- An exhaust silencer and an air cleaner lie side by side on an engine. Keep the silencer's heat off the air cleaner.
- Datum: the engine's flat top, midway between the two drums' axes and at the drums' mid-length.
- Silencer: 170 mm drum, 480 mm long, axis 100 mm to the right and 130 mm up. Its foot begins 70 mm to the right.
- Air cleaner: 180 mm drum, 380 mm long, axis 100 mm to the left and 135 mm up.
- Two M8 threads in the engine's top, 24 mm to the right and 100 mm to either side of mid-length.
- Engine vibration; exhaust heat on one side.
- 30 a year.

Only 25 mm separate the drums, so there is room for a single sheet with air on both sides. I stand it near the middle: about 12 mm remain to each drum, and neither touches it when the engine shakes.

It is an angle of 1.5 mm 304, laser-cut and bent once. Stainless stands the heat without paint that would burn off. The upright is 240 mm high, 15 mm above the top of the air cleaner, and 450 mm long, so it reaches 35 mm past the air cleaner at each end and hides nearly all of it from the drum opposite.

The foot turns toward the silencer, where the threads are. It ends 42 mm from the datum, clear of the silencer's foot, and has two 9 mm holes. The shield goes on before the drums, while its bolts are still in reach.

The part in FreeCAD (millimetres):

```python
"""Silencer shield. x runs along the drums, y to the right, z up; the brief's datum lies at x = 375, y = 0, z = 0."""

import math
import FreeCAD as App
import Part
from FreeCAD import Vector

CLEAR = {3: 3.2, 5: 5.5, 6: 6.6, 8: 9, 10: 11, 12: 13.5, 16: 17.5}
HEAT_SHEET_T = 1.5
SILENCER_SHIELD_BOLTS = [(275, 24), (475, 24)]
CANISTER_AT = (375, 100)


def folded(x, y, width, height, radius, thickness):
    """The section of a bent sheet, upright at y and flat on z = 0; the radius is that of the outside of the bend."""
    inner = radius - thickness
    yc, zc = y + radius, radius  # centre of the bend
    c = math.sqrt(0.5)

    a = Vector(x, y, height)
    b = Vector(x, y, zc)
    b_mid = Vector(x, yc - radius * c, zc - radius * c)
    d = Vector(x, yc, 0)
    e = Vector(x, y + width, 0)
    f = Vector(x, y + width, thickness)
    g = Vector(x, yc, thickness)
    g_mid = Vector(x, yc - inner * c, zc - inner * c)
    h = Vector(x, y + thickness, zc)
    i = Vector(x, y + thickness, height)

    edges = [
        Part.LineSegment(a, b).toShape(),
        Part.Arc(b, b_mid, d).toShape(),
        Part.LineSegment(d, e).toShape(),
        Part.LineSegment(e, f).toShape(),
        Part.LineSegment(f, g).toShape(),
        Part.Arc(g, g_mid, h).toShape(),
        Part.LineSegment(h, i).toShape(),
        Part.LineSegment(i, a).toShape(),
    ]
    return Part.Face(Part.Wire(edges))


p = folded(CANISTER_AT[0] - 225, 2, 40, 240, 4.5, HEAT_SHEET_T).extrude(Vector(2 * 225, 0, 0))
for x, y in SILENCER_SHIELD_BOLTS:
    p = p.cut(Part.makeCylinder(CLEAR[8] / 2, HEAT_SHEET_T + 2, Vector(x, y, -1)))

result = p
Part.show(result)
```
